- The inner, sliding half of a telescoping steering wheel lock. It must lock at steps of 10 mm or less over at least 200 mm, at any angle of turn.
- Datum: x along the rod. A 12 mm steel hook continues it from x = −80 toward −x. With the bar closed, x = −24 stands at the bolt; pulling out brings larger x there.
- It slides in a 12.3 mm guide, 45 mm long, and on into a 12.8 mm tube with room to x = 350.
- Bolt: 6.2 mm round, across the rod, axis 7.5 mm from the rod's. Open, its flat stands 6.6 mm away.
- Opposite the bolt, a sprung 5 mm ball must click into each step. It follows inward until its centre is 5 mm from the axis, and it alone must keep the rod from coming out.
- Load: 1.5 kN of pull with 45 N m of bending.
- Damp cabin; 100,000 yearly.

Locking at any angle calls for grooves all round. I turn 28 of them in 12 mm C45 bar, 8 mm apart from x = −24 to 192, which gives 216 mm of locked range.

Each groove is 1.7 mm deep, with a 3.2 mm root radius that fits round the bolt. The 38° flanks and crowned lands let the ball climb out. The root is 8.6 mm across: 45 N m / 62 mm³ plus tension is about 750 MPa, and near 1,050 with the notch. So the rod is hardened to 42 HRC, which yields at about 1,100 MPa. That margin is thin.

A last groove at x = 205.5 is 3.2 mm deep. The ball's centre sinks 0.7 mm below its lip, and the upright flank can't lift it. A 20° ramp on the other side lets the rod back in.

A full-diameter head, 8 mm long, follows that flank and ends at x = 216 in a 1 mm chamfer. Zinc plating keeps off rust. At 42 HRC, hydrogen from electroplating can make the rod brittle, so it must be baked at about 200 °C for 8 to 24 hours, starting within 4 hours of plating.

The model, in CadQuery:

```python
"""Rod. Ring grooves with crowned lands; the last has a ramp back in, and the upright flank that stops the rod."""

from math import cos, radians, tan
import cadquery as cq

ROD_D = 12
ROD_CHAMFER = 1
WELD_X = -80  # where the hook is welded on
PITCH = 8
GROOVES = 28
GROOVE_ROOT_D = 8.6
GROOVE_R = 3.2
GROOVE_FLANK = 38  # degrees to the axis
CROWN_R = 1.5
STOP_STEP = 13.5  # on to a last, deeper groove, whose upright flank meets the ball on its equator
STOP_ROOT_D = 5.6
STOP_RAMP = 20
STOP_R = 1
STOP_HEAD = 8
BALL_D = 5
DRAWN_OUT = 3 * PITCH
GROOVE_X = [k * PITCH - DRAWN_OUT for k in range(GROOVES)]
STOP_X = GROOVE_X[-1] + STOP_STEP
STOP_FOOT_X, STOP_FLANK_X = STOP_X - 0.5, STOP_X + BALL_D / 2
ROD_TIP_X = STOP_FLANK_X + STOP_HEAD

top, stop_r = ROD_D / 2, STOP_ROOT_D / 2
vee_r = GROOVE_ROOT_D / 2 + GROOVE_R - GROOVE_R / cos(radians(GROOVE_FLANK))  # where a groove's flanks would meet
half = (top - vee_r) / tan(radians(GROOVE_FLANK))
ramp_x = STOP_FOOT_X - (top - stop_r) / tan(radians(STOP_RAMP))

points = [
    (WELD_X, 0), (ROD_TIP_X, 0), (ROD_TIP_X, top), (STOP_FLANK_X, top), (STOP_FLANK_X, stop_r), (STOP_FOOT_X, stop_r), (ramp_x, top),
    *[corner for x in GROOVE_X[::-1] for corner in ((x + half, top), (x, vee_r), (x - half, top))], (WELD_X, top),
]
side = cq.Sketch().face(cq.Wire.makePolygon(points, close=True))
for r, radius, to_x in ((top, CROWN_R, GROOVE_X[-1] + PITCH / 2), (vee_r, GROOVE_R, STOP_X), (stop_r, STOP_R, ROD_TIP_X)):
    side = (
        side.vertices()
        .filter(lambda v: abs(v.Y - r) < 0.001 and WELD_X < v.X < to_x)
        .fillet(radius)
        .reset()
    )

rod = (
    cq.Workplane("XY")
    .placeSketch(side)
    .revolve(360, (0, 0), (1, 0))
    .faces(">X")
    .edges("%CIRCLE")
    .chamfer(ROD_CHAMFER)
)

result = rod
```
